- Separates a transformer's supply windings, at up to 550 V, from the 24 V winding laid over them.
- Must pass 4 kV between the two.
- It lies on a wound surface of 43.6 x 59.2 mm with 7.9 mm corners, between flanges 37.9 mm apart.
- Under it, the supply winding stops 5.6 mm from each flange; over it, the 24 V winding stops 5.2 mm short. Creepage round its ends must be at least 10 mm.
- Radial room: 0.6 mm.
- Copper wire, 1.25 mm over enamel, is wound tightly on top.
- All supply leads leave lengthwise beneath it, and all 24 V leads outside it, each in insulating sleeving from its layer on.
- Windings reach about 100 °C; varnish follows.
- Quantity: 20,000 a year.

Both sets of leads leave lengthwise, so nothing has to pass through this layer. It can be a plain, uncut sleeve that fills the 37.9 mm from flange to flange. Any path between the windings must then go round an end: 5.6 + 0.4 + 5.2 = 11.2 mm.

I wind eight layers of 0.05 mm polyester film, 0.4 mm in all. At 4 kV that is 10 kV/mm across the film. One 0.4 mm sheet would be as thick, but a single flaw would go right through it; with eight layers a pinhole in one is covered by the others. Thin film also follows the 7.9 mm corners under the pull of the heavy wire.

The sleeve leaves 0.2 mm of the radial room for winding tolerance. It is wound on the coil's own spindle from slit film, so it needs no tool of its own.

CAD program (OpenSCAD, mm):

```openscad
// Barrier.

$fn = 96;

TUBE_W = 31.4;
TUBE_D = 46.2;
TUBE_R = 1.2;
BOBBIN_H = 41.5;
FLANGE_T = 1.8;
BULGE = 1.1;  // turns lie tight at the corners, where each build is 4% less, and belly out between them
LEAD_ROOM = 0.8;  // more build behind the core, where the primaries' taped leads cross their layers
SECTION_T = 0.1;
BARRIER_T = 0.4;
OVER_INNER = 2.1;  // six layers of 103 turns
OVER_SECTION = OVER_INNER + SECTION_T;
OVER_OUTER = OVER_SECTION + 3.9;  // eleven layers of 78 turns
OVER_BARRIER = OVER_OUTER + BARRIER_T;
COIL_H = BOBBIN_H - 2 * FLANGE_T;

function coil_back(build) = TUBE_D / 2 + build + LEAD_ROOM * min(build / OVER_OUTER, 1);

function coil_front(build) = -TUBE_D / 2 - build;

module coil_outline(build) {
    back = coil_back(build);
    front = coil_front(build);
    r = TUBE_R + BULGE * build;
    translate([0, (back + front) / 2])
        offset(r = r)
            square([TUBE_W + 2 * build - 2 * r, back - front - 2 * r], center = true);
}

inside = OVER_OUTER;
outside = OVER_BARRIER;
height = COIL_H;

linear_extrude(height = height)
    difference() {
        coil_outline(outside);
        coil_outline(inside);
    }
```
